In a drone's three-axis camera gimbal, this arm links the pan motor above to the roll motor behind the camera.

Datum: pan axis, upright, at the pan rotor's face, which looks down; x runs backward, mm. The roll axis is level and lengthwise, 51 below. The roll motor's back is flat, faces backward and lies at x 45.5. Both motors are 26 in diameter. Each has two M2 threads, 8.5 either side of its axis, across the aircraft, and a bundle of thin cables along its axis, in a bush for a 5 mm hole.

The camera swings inside a ball of 48 radius, centred 14 ahead of the pan axis at the height of the roll axis. What hangs on the arm weighs 0.33 kg with its centre near the ball's; count on three times its weight. Rain and sun. The motors are weak, so keep it light. 3,000 a year.

Two flat motor faces at a right angle ask for a simple angle bracket: one strip of aluminium 5052, laser-cut, bent once and painted.

The thickness comes from the camera's swing. The upper leg lies under the pan rotor, 51 mm above the roll axis, and the ball takes 48 mm of that. A leg of 2.5 mm lies 0.5 mm higher than the ball's top; one of 3 mm would lie level with it.

That gap is too small for a common bend, which is true to about 1°. Bent 1° too tight, the arm lifts the ball's centre, 61 mm ahead of the bend, by 1.1 mm, and the camera could strike the front end of a leg as long as the rotor, 13 mm ahead of the pan axis, by 0.5 mm. So the upper leg ends 5 mm ahead of that axis, cut straight across with corners of 3 mm; the ball falls away there, and even then 0.4 mm stays free, enough for 0.1 mm of paint and a bend 0.2 mm out of place. With 3 mm sheet nothing would stay free.

A thickness of 2.5 mm is strong enough. Three times 0.33 kg is 10 N, about 61 mm ahead of the upright leg. Where the three holes cross the 26 mm strip, some 16 mm of metal remains, and it sees about 36 MPa.

The strip is as wide as the motors, and its lower end is rounded at 12.5 mm to follow the roll motor, which also saves weight. Each leg has a 5 mm hole for the cable bush and two 2.4 mm holes for the motor's screws.

CAD program (CadQuery, mm):

```python
"""Pan arm. The pan axis stands at x = -152, and the pan rotor's face lies at z = 100."""

import cadquery as cq

CLEAR = {2: 2.4, 3: 3.4, 4: 4.5, 5: 5.5, 6: 6.6, 10: 11}  # clearance holes
PAN_X = -152
PAN_Z = 100
TILT_Z, YOKE_X, GIMBAL_T, GIMBAL_D, GIMBAL_H, GIMBAL_HOLES, GIMBAL_BORE = 49, -122, 2.5, 26, 13, 8.5, 5

PAN_ARM_X = YOKE_X + GIMBAL_T + GIMBAL_H
GIMBAL = {
    "pan": cq.Plane((PAN_X, 0, PAN_Z + GIMBAL_H), (0, 1, 0), (0, 0, -1)),
    "roll": cq.Plane((PAN_ARM_X, 0, TILT_Z), (0, 1, 0), (-1, 0, 0)),
}
GIMBAL_SCREWS = [(GIMBAL_HOLES, 0), (-GIMBAL_HOLES, 0)]


def gimbal_holes(motor, z):
    """Two screws and the cable's way, in the plate that lies on a motor's back (z = 0) or face."""
    return (
        cq.Workplane(GIMBAL[motor])
        .workplane(offset=z)
        .circle(GIMBAL_BORE / 2)
        .pushPoints(GIMBAL_SCREWS)
        .circle(CLEAR[2] / 2)
        .extrude(3, both=True)
    )


r, back = GIMBAL_D / 2, PAN_ARM_X + GIMBAL_T
end = PAN_X - 5  # short of the rotor's edge, so that the camera clears it even with the bend 1 degree too tight

arm = (
    cq.Workplane("XZ")
    .moveTo(back, TILT_Z - r)
    .lineTo(back, PAN_Z - 2 * GIMBAL_T)
    .tangentArcPoint((-2 * GIMBAL_T, 2 * GIMBAL_T))
    .lineTo(end, PAN_Z)
    .lineTo(end, PAN_Z - GIMBAL_T)
    .lineTo(back - 2 * GIMBAL_T, PAN_Z - GIMBAL_T)
    .tangentArcPoint((GIMBAL_T, -GIMBAL_T))
    .lineTo(back - GIMBAL_T, TILT_Z - r)
    .close()
    .extrude(r, both=True)
)
arm = arm.edges("|Z").edges("<X").fillet(3)
arm = arm.edges("|X").edges("<Z").fillet(r - 0.5)
arm = arm.cut(gimbal_holes("pan", GIMBAL_H)).cut(gimbal_holes("roll", 0))

result = arm
```
